Inside a cylinder's piston, two ring magnets drag the wiper of a sealed position probe. Their north faces point at each other, and this piece between them has to turn their field inward.
- Magnets: 23 mm outside, 15 mm inside, 4.5 mm thick each.
- All three lie in an aluminium recess of 23.2 mm bore, 11.4 mm deep up to a circlip's groove. The stack is bonded in against the recess's floor and must have no float, with some room left for scatter in thickness.
- The probe's stainless tube, 12.7 mm across, runs through the middle and must not be touched.
- Moist compressed air at up to 10 bar surrounds it.
- There is no load beyond the magnets' push on each other.
- 3,000 a year.

The job needs a soft magnetic metal and a flat shape, so this is a plain washer of DC01 sheet. Laser cutting needs no tool at 3,000 a year. Tumbling takes off the burrs, which would hold the magnets apart, and zinc keeps off rust in the moist air.

The bore is 14.4 mm, smaller than the magnets' 15 mm. The steel therefore comes nearest to the probe and hands the field over there, with 0.85 mm still free round the tube. The outside is 22.8 mm, just inside the magnets' edge, so it drops into the recess without fitting work.

It is 1.9 mm thick. With two magnets the stack is 10.9 mm long, which leaves 0.5 mm of the recess for adhesive and scatter.

CAD program (OpenSCAD, mm):

```openscad
// Pole ring.

$fn = 96;

// gathers the two magnets' field toward the probe
pole_d = 22.8;
pole_id = 14.4;
pole_t = 1.9;

eps = 0.01;

module ring() {
    difference() {
        cylinder(d = pole_d, h = pole_t);
        translate([0, 0, -eps])
            cylinder(d = pole_id, h = pole_t + 2 * eps);
    }
}

ring();
```
